The main plate of a robot's crate gripper hangs from a central foot with four M12 screws on a 104 mm square and carries three stations at 455 mm pitch, the middle one on the centre. Two side rails, 1,230 mm long, stand 316 mm apart, each held by M6 screws at every station's middle and 110 mm either side; below each station a cylinder mount takes two M8 screws from above, 76 mm apart lengthwise, and its air tubes and sensor leads must pass down beside it. A valve block, a regulator and a junction box, 322, 500 and 570 mm from the centre toward one end, are screwed on top from below with two M6 screws each: the valve block's 150 mm apart lengthwise, the regulator's 36 mm and the junction box's 80 mm apart crosswise, all centred across the plate but the regulator, which sits 36 mm to the left as seen from the centre; each station weighs up to about 54 kg with its crate, the gripper's weight eats into the robot's payload, long plates don't fit the maker's tumbling drum, and 600 are needed a year.

Weight is payload lost, so this is aluminium plate, 6061-T6, cut by laser to 1,230 × 316 mm.

An outer station hangs 403 mm beyond the foot's screws: 54 × 9.81 × 0.403 = 213 N m. Across the plate at those screw holes, 12 mm thick, that gives 31 MPa even without help from the rails. The thickness is really set by the edges, where M6 threads for the rails leave 3 mm of metal on each side.

The mounts' M8 screws are countersunk, so the top stays flat for tubes. Six 30 mm holes, two beside each station, let tubes and leads through. Their rims are chamfered on both faces, because hoses move against them.

At this length the drum is no use for breaking edges, so a mill chamfers the outline 0.5 mm on both faces. Holes that need accuracy are drilled in a jig, and the plate is anodised.

The model, in CadQuery:

```python
"""Gripper deck."""

import cadquery as cq

EDGE_BREAK = 0.5  # off the edges of plates and the mouths of open holes
PITCH = {3: 0.5, 4: 0.7, 5: 0.8, 6: 1, 8: 1.25, 10: 1.5, 12: 1.75, 16: 2, 20: 2.5}
CLEAR = {3: 3.4, 4: 4.5, 5: 5.5, 6: 6.6, 8: 9, 10: 11, 12: 13.5, 16: 17.5, 20: 22}
BEAM_LENGTH = 1230
BEAM_HALF = 170
BEAM_WALL = 12
STATIONS = (-455, 0, 455)
GUIDE_X = 110


def grid(centre, dx, dy):
    return list(dict.fromkeys((centre[0] + i * dx / 2, centre[1] + j * dy / 2) for i in (-1, 1) for j in (-1, 1)))


def tapped(d, depth):
    """The metal that a tapped hole takes away, from the origin along +y; the drill goes three pitches further."""
    r = d / 2
    core, deep = r - PITCH[d] / 2, depth + 3 * PITCH[d]
    return (
        cq.Workplane("XY")
        .polyline([(0, 0), (r, 0), (r, depth), (core, depth), (core, deep), (0, deep + 0.36 * core)])
        .close()
        .revolve(360, (0, 0), (0, 1))
    )


INNER_HALF = BEAM_HALF - BEAM_WALL
RAIL_SCREWS = [station + x for station in STATIONS for x in (-GUIDE_X, 0, GUIDE_X)]
MOUNT_SCREWS = (-38, 38)
TUBE_HOLE = (88, 82)
TUBE_HOLES, TUBE_HOLE_D = [(station + TUBE_HOLE[0], way * TUBE_HOLE[1]) for station in STATIONS for way in (-1, 1)], 30
BEAM_CORNER = 1.5
VALVES, REGULATOR, JUNCTION_BOX = (322, 0), (500, 36), (570, 0)
DECK_FIXINGS = [*grid(VALVES, 150, 0), *grid(REGULATOR, 0, 36), *grid(JUNCTION_BOX, 0, 80)]
FOOT_SCREWS = grid((0, 0), 104, 104)

plate = (
    cq.Workplane("XY")
    .box(BEAM_LENGTH, 2 * INNER_HALF, BEAM_WALL, centered=(True, True, False))
    .edges("|Z")
    .fillet(BEAM_CORNER)
    .faces("<Z or >Z")
    .edges()
    .chamfer(EDGE_BREAK)
)

# tube holes, chamfered on both faces
plate = (
    plate.faces(">Z")
    .workplane(origin=(0, 0, 0))
    .pushPoints(TUBE_HOLES)
    .hole(TUBE_HOLE_D)
    .edges("%CIRCLE")
    .edges(cq.selectors.RadiusNthSelector(-1))
    .chamfer(1)
)

# foot screws
plate = plate.faces(">Z").workplane(origin=(0, 0, 0)).pushPoints(FOOT_SCREWS).hole(CLEAR[12])

# cylinder mount screws, for an ISO 10642 head
plate = (
    plate.faces(">Z")
    .workplane(origin=(0, 0, 0))
    .pushPoints([(station + x, 0) for station in STATIONS for x in MOUNT_SCREWS])
    .cskHole(CLEAR[8], 2 * 1.12 * 8, 90)
)

# valve screws
plate = plate.faces(">Z").workplane(origin=(0, 0, 0)).pushPoints(DECK_FIXINGS).hole(CLEAR[6])

# rail screws
near = tapped(6, 15)
far = near.rotate((0, 0, 0), (0, 0, 1), 180)
for x in RAIL_SCREWS:
    plate = plate.cut(near.translate((x, -INNER_HALF, BEAM_WALL / 2)))
    plate = plate.cut(far.translate((x, INNER_HALF, BEAM_WALL / 2)))

result = plate
```
